The base closes the bottom of a lab incubator cabinet and passes its weight to the feet. Two cabinets may be stacked: 2 x 78 kg and six shelves at 70 N come to about 1,950 N, so 490 N a foot if shared evenly.

Measure from the cabinet's middle, its front face and the base's underside.

- Side walls: inner faces 618 mm apart, their end flanges 2 and 634 mm behind the front. Each wall has a service opening that starts 21 mm up.
- Four M10 levelling feet: 295 mm either side, 19 and 599 mm back.
- Lock post: rests against the base's front edge at the middle; its folded legs start 19 mm up.
- Four M4 screws with 8 mm heads, driven upward through the deck, whose top is 80 mm above: 202 mm either side, 60 and 440 mm back.
- Two M4 earth studs: 250 and 220 mm left, 560 mm back.

The room is dry. We need 2,000 a year.

The base has to bring 490 N to each foot and still let a driver reach the screws above it. It is a tray of DC01 steel, laser cut, folded, and painted after welding.

Each foot stands 14 mm inside the side wall, so it bends the sheet with 490 x 14 = 6,860 N mm. I use 2 mm sheet; at 1 mm the same moment would give four times the stress.

All four edges fold up 17 mm. That gives faces to spot weld to the walls and the lock post, yet stays 2 mm below the post's legs and 4 mm below the service openings. The corners are left open, so the folds don't collide.

The foot holes are 12.5 mm, to seat the pilots of M10 weld nuts. Four 16 mm holes pass the 8 mm screw heads and the driver. Two 4 mm holes take pressed-in earth studs.

The part in CadQuery (millimetres):

```python
"""Base."""

import cadquery as cq

WIDTH = 620
DEPTH = 636
EDGE = WIDTH / 2
SHEET = 1
HEAVY = 2
INSIDE = EDGE - SHEET
FOOT_X, FOOT_Y = 295, (19, 599)
RAIL_X = 188
RAIL_Y = 250
EARTH = (-250, 560)
BOND = (-220, 560)
SIDES = (-1, 1)


def pair(centre, pitch):
    return centre - pitch / 2, centre + pitch / 2


RAIL_SCREWS = [(s * (RAIL_X + 14), y) for s in SIDES for y in pair(RAIL_Y, 380)]
EARTH_STUDS = [EARTH, BOND]
FEET = [(s * FOOT_X, y) for s in SIDES for y in FOOT_Y]


def fold(plane, span, height, t):
    """The section of a sheet with both edges folded up; its bends are t inside and 2 t outside."""
    low, high = span
    return (
        plane.moveTo(low, height)
        .lineTo(low, 2 * t)
        .tangentArcPoint((2 * t, -2 * t))
        .lineTo(high - 2 * t, 0)
        .tangentArcPoint((2 * t, 2 * t))
        .lineTo(high, height)
        .lineTo(high - t, height)
        .lineTo(high - t, 2 * t)
        .tangentArcPoint((-t, -t))
        .lineTo(low + 2 * t, t)
        .tangentArcPoint((-t, t))
        .lineTo(low + t, height)
        .close()
    )


def tray(xs, ys, t, height):
    """A sheet on z = 0 with its edges folded up to this height; the corners stay open."""
    across = fold(cq.Workplane("XZ", origin=(0, ys[1] - 2 * t, 0)), xs, height, t)
    along = fold(cq.Workplane("YZ", origin=(xs[0] + 2 * t, 0, 0)), ys, height, t)
    return across.extrude(ys[1] - ys[0] - 4 * t).union(along.extrude(xs[1] - xs[0] - 4 * t))


def holes(places, d):
    """Cutters for holes at these places of the floor."""
    return cq.Workplane("XY").pushPoints(places).circle(d / 2).extrude(HEAVY)


result = (
    tray((-INSIDE, INSIDE), (2 * SHEET, DEPTH - 2 * SHEET), HEAVY, 17)
    .cut(holes(FEET, 12.5))
    .cut(holes(RAIL_SCREWS, 16))  # for the driver
    .cut(holes(EARTH_STUDS, 4))
)
```
